- What it does: closes the front of a tow tractor's chassis below the hood, and carries ballast and a lamp.
- Datum: middle of its lower edge, inside of its front face. Heights run along the face, which leans back 5°.
- Side walls: outer faces at ±430 mm, front edges 127 mm behind the datum.
- Hood: its lower edge is at 309 mm and it fits inside this piece. It is flat to ±261 mm, then turns back through 75° on an outside radius of 171 mm. Two screws of 4.2 mm hold it at ±240, height 328.
- Ballast: 38 kg of flat plates, 520 mm wide, behind the face from 10 to 174 mm. Two M8 bolts at ±240, height 128.
- Lamp: two M4 screws at ±140, height 265. Its lead passes at 100 mm to the left.
- Knocks from trolleys that get over the bumper.
- 120 a year.

The hood's shape settles the plan view: a flat front and two wide corners. Sheet steel rolls to that easily, so the piece is cut by laser from 3.04 mm S235 with all its holes, and the corners are rolled to an inside radius of 171 mm through 75°. They end at the side walls, where the piece is welded.

The flat middle is just over 520 mm wide, so the ballast lies against it without packing. Its 375 N hangs on two bolts and bears on the sheet with 375 / (2 × 8 × 3.04) = 8 MPa.

I make it 350 mm high. It then covers the ballast and laps the hood by about 41 mm, enough for the hood's screws to sit 19 mm above the hood's edge. The lamp's holes take pressed-in nuts, since a thread in 3 mm sheet would have only four turns.

The part in OpenSCAD (millimetres):

```openscad
// Lower nose. Drawn upright, with the inside of its flat front at x = 0.

$fn = 96;

SHEET = 3.04;
CLEAR_8 = 9;
CLINCH_4 = 5.4;  // hole
TAPPING_CLEAR = 4.8;
HALF = 430;
INNER = HALF - SHEET;
BAND_Z = 1025;
LEAN = 5;
TURNS = [0, 20, 68, 90 - LEAN];
DECK_Z = 1072;
CROWN = [1090, DECK_Z, 260, 225, 1370];  // x and z where the arcs begin, and their radii
ARCH = [850, BAND_Z, 620, 235, 1150];
HOOD_GAP = 0.5;
HOOD_ROLL = 75;
NOSE_H = 350;
NOSE_SCREWS = grid(both(240), [328]);
LIGHT_Z = 265;
LIGHT_SCREWS = both(140);
BALLAST_BOLTS = grid(both(240), [128]);
EPS = 0.1;

function grid(us, vs) = [for (u = us, v = vs) [u, v]];
function both(value) = [-value, value];

// Where a hood curve runs out into its leaning line.
function curve_end(curve, k = 3) =
    k == 0 ? [curve[0], curve[1]]
    : curve_end(curve, k - 1) + curve[k + 1] * [
        sin(TURNS[k]) - sin(TURNS[k - 1]),
        cos(TURNS[k]) - cos(TURNS[k - 1])
    ];

function lean_x(curve, z) =
    let (last = curve_end(curve)) last[0] + (last[1] - z) * tan(LEAN);

NOSE_R = (lean_x(CROWN, 0) - lean_x(ARCH, 0)) * cos(LEAN) / (1 - cos(HOOD_ROLL));
HOOD_FLAT = INNER - HOOD_GAP - NOSE_R * sin(HOOD_ROLL);

// One rolled edge, from the flat front to the tip; side is 1 or -1.
function roll(r, side, steps = 75) = [
    for (k = [0:steps])
        let (a = HOOD_ROLL * k / steps)
        [r * cos(a) - NOSE_R, side * (HOOD_FLAT + 0.8 + r * sin(a))]
];

function reversed(points) = [for (k = [len(points) - 1:-1:0]) points[k]];

module section() {
    polygon(concat(
        roll(NOSE_R + SHEET, 1),
        reversed(roll(NOSE_R, 1)),
        roll(NOSE_R, -1),
        reversed(roll(NOSE_R + SHEET, -1))
    ));
}

// Holes through the flat front, at points (y, z).
module drill(points, diameter) {
    for (p = points)
        translate([-EPS, p[0], p[1]])
            rotate([0, 90, 0])
                cylinder(d = diameter, h = SHEET + 2 * EPS);
}

difference() {
    linear_extrude(height = NOSE_H) section();
    drill(NOSE_SCREWS, TAPPING_CLEAR);
    drill(BALLAST_BOLTS, CLEAR_8);
    drill(grid(LIGHT_SCREWS, [LIGHT_Z]), CLINCH_4);
    drill([[100, LIGHT_Z]], 10);
}
```
